Inside the thin flexible cup of a robot joint's gear, something must take the ends of ten M3 screws that clamp the cup to its output flange with 3.6 kN each. From the cup floor's inner face, the screws (on a 20.5 mm circle, every 36° from 0°) reach in 4.3 mm, as do two 2.5 mm dowels at radius 12.25 mm, 54° and 234°, and a 15 mm stem passes through the middle; the floor is stiff only within 29 mm diameter and flexes beyond it, and turning parts begin 14.8 mm away. The piece must stay in place and in line by itself until the screws are in, it runs in grease, and 1,500 are needed a year.

One ring with ten tapped holes replaces loose nuts that nobody could hold inside the cup. At 4.5 mm thick it uses the full 4.3 mm of screw, 1.4 diameters. That short thread under 3.6 kN calls for a strong steel, 42CrMo4.

The outside is 29 mm, the stiff part of the floor, and the edge towards the floor is rounded by 0.5 mm so that it doesn't dig in where the cup starts to flex. The 15.25 mm bore clears the stem.

The dowel hole at 234° is 0.02 mm under size and holds the ring by a press fit. The one at 54° is 2.7 mm and only clocks it, so the two needn't match in spacing. The ring is turned from bar, then drilled, reamed and tapped in one jig, which keeps threads and dowel holes in line.

The model, in OpenSCAD:

```openscad
// Cup nut. Lies inside the flexspline and takes the ten hub screws; one dowel holds it and the other clocks it until they are in.
// The cup floor's inner face lies at z = 4.5, on the ring's upper face; the screws and dowels come in from there, downwards.

$fn = 96;
eps = 0.01;

LEAD_IN = 0.3;
PRESS = 0.02;
HUB_SCREW_R = 10.25;
HUB_SCREWS = [for (k = [0:9]) 36 * k];
HUB_DOWELS = [54, 234];
HUB_DOWEL_R = 12.25;
HUB_DOWEL_D = 2.5;
NUT_DOWEL_CLEAR = 2.7;
NUT_D = 29;
NUT_BORE = 15.25;
NUT_H = 4.5;
NUT_FILLET = 0.5;

module circle_of(radius, angles) {
    for (a = angles)
        rotate([0, 0, a]) translate([radius, 0, 0]) children();
}

module hole(d) {
    translate([0, 0, -eps]) cylinder(d = d, h = NUT_H + 2 * eps);
}

// The face that a turned piece is revolved from.
module half_section() {
    polygon([
        [NUT_BORE / 2, 0],
        [NUT_D / 2, 0],
        for (a = [0:7.5:90])
            [NUT_D / 2 - NUT_FILLET + NUT_FILLET * cos(a),
             NUT_H - NUT_FILLET + NUT_FILLET * sin(a)],
        [NUT_BORE / 2 + LEAD_IN, NUT_H],
        [NUT_BORE / 2, NUT_H - LEAD_IN]
    ]);
}

module nut() {
    difference() {
        rotate_extrude() half_section();
        circle_of(HUB_SCREW_R, HUB_SCREWS) hole(3);
        circle_of(HUB_DOWEL_R, [HUB_DOWELS[0]]) hole(NUT_DOWEL_CLEAR);
        circle_of(HUB_DOWEL_R, [HUB_DOWELS[1]]) hole(HUB_DOWEL_D - PRESS);
    }
}

nut();
```
